Between a robot's elbow fork and its forearm we need a solid link, 200 a year. All distances are from the elbow's axis, along the forearm.

The fork's two cheeks have inner faces 61 mm apart. Their tails, 32 mm wide, lie from 35 to 47 mm, and each has M4 holes 6 mm and 3 mm dowel holes 12.5 mm either side of the centre line, at 41 mm. The forearm is an aluminium tube, 32 mm outside and 28 mm inside, which starts at 57 mm. It has one hole for an M4 screw at 70 mm, on the side opposite the robot's front.

The elbow drive gives up to 18 N m, and the padded hand at the far end strikes things. The upper arm's end sweeps a 27 mm radius. No cable passes.

Most of this link is round, so it starts on the lathe: a 70 mm flange, a cone and a spigot, from 6061-T6 bar. The flange is then milled to 61 x 32 mm to fit between the cheeks, whose corners just lie within the 70 mm disc.

The spigot is 27.9 mm across and 25 mm long. With 0.1 mm of play it leaves a film for adhesive over about 2,200 mm², which fills the joint and stops it working loose under blows. The M4 screw secures it.

From the flange a cone narrows over 10 mm to the tube's outside, so the section doesn't change suddenly where bending is high. At 18 N m the spigot sees about 18,000 / 1,900 = 9.5 MPa, ahead of the screw hole. There is metal to spare, so a 16 mm bore runs through to save weight at the arm's end; it still leaves 6 mm for the thread.

Dowels fix the angle at the cheeks, and screws clamp them.

The model, in CadQuery:

```python
"""Forearm socket. The root of the elbow fork, flaring out of the spigot for the tube; z counts from the elbow."""

import math
import cadquery as cq

PITCH = {4: 0.7}
DOWEL_PLAY = 0.02
LEAD_IN = 0.3
SMALL_PIN = (3, 8)
SMALL_LENGTH, SMALL_OUT = 50, 5
ARM_GAP = SMALL_LENGTH + 1
CHEEK_X = ARM_GAP / 2 + SMALL_OUT
CHEEK_T = 4
YOKE_AT = (35, 47)
YOKE_W = 32
YOKE_SCREW = 6
YOKE_PIN = 12.5
TUBE_D, TUBE_WALL, TUBE_AT, TUBE_SCREWS_AT = 32, 2, (57, 235), (70, 218)


def revolved(points):
    """A round piece about z from its half section (r, z)."""
    return cq.Workplane("XZ").polyline(points).close().revolve(360, (0, 0), (0, 1))


def tapped(d, reach):
    """A blind thread for a screw that goes in by reach, with the tap's run-out and the drill's point."""
    core, thread = (d - PITCH[d]) / 2, reach + 1.6 * PITCH[d]
    drilled = thread + 1.6 * PITCH[d]
    return revolved([(0, 0), (d / 2, 0), (d / 2, -thread), (core, -thread), (core, -drilled), (0, -drilled - core * math.tan(math.radians(20)))])


def pin_hole(d, depth):
    """A blind reamed hole for a dowel that is pressed in by depth."""
    r, core = (d - DOWEL_PLAY) / 2, (d - 0.15) / 2
    return revolved([(0, 0), (r, 0), (r, -depth), (core, -depth), (core, -depth - 1), (0, -depth - 1 - core * math.tan(math.radians(20)))])


YOKE_PIN_SUNK = SMALL_PIN[1] - CHEEK_T + 0.5


def yoke_holes(tool, apart):
    """A pair of holes in each side of the yoke."""
    cutters = cq.Workplane("XY")
    for s in (-1, 1):
        side = cq.Plane(origin=(s * CHEEK_X, 0, sum(YOKE_AT) / 2), xDir=(0, s, 0), normal=(s, 0, 0))
        cutters.add(
            cq.Workplane(side)
            .pushPoints([(-apart, 0), (apart, 0)])
            .eachpoint(lambda loc: tool.val().moved(loc), True)
        )
    return cutters


SOCKET_R, SOCKET_SPIGOT, SOCKET_END = 35, TUBE_D / 2 - TUBE_WALL - 0.05, TUBE_AT[0] + 25
SOCKET_BORE_R = 8


def socket_blank():
    (top, under), start = YOKE_AT, TUBE_AT[0]
    return revolved([
        (SOCKET_BORE_R + LEAD_IN, top),
        (SOCKET_R, top),
        (SOCKET_R, under),
        (23, under),
        (TUBE_D / 2 - 0.2, start),
        (SOCKET_SPIGOT, start),
        (SOCKET_SPIGOT, SOCKET_END - LEAD_IN),
        (SOCKET_SPIGOT - LEAD_IN, SOCKET_END),
        (SOCKET_BORE_R + LEAD_IN, SOCKET_END),
        (SOCKET_BORE_R, SOCKET_END - LEAD_IN),
        (SOCKET_BORE_R, top + LEAD_IN),
    ])


tube_screw = cq.Workplane("XZ", origin=(0, SOCKET_SPIGOT, TUBE_SCREWS_AT[0])).circle(4 / 2).extrude(8)

result = (
    socket_blank()
    .intersect(cq.Workplane("XY").box(2 * CHEEK_X, YOKE_W, 2 * SOCKET_END))
    .cut(yoke_holes(tapped(4, 8), YOKE_SCREW))
    .cut(yoke_holes(pin_hole(SMALL_PIN[0], YOKE_PIN_SUNK), YOKE_PIN))
    .cut(tube_screw)
)
```
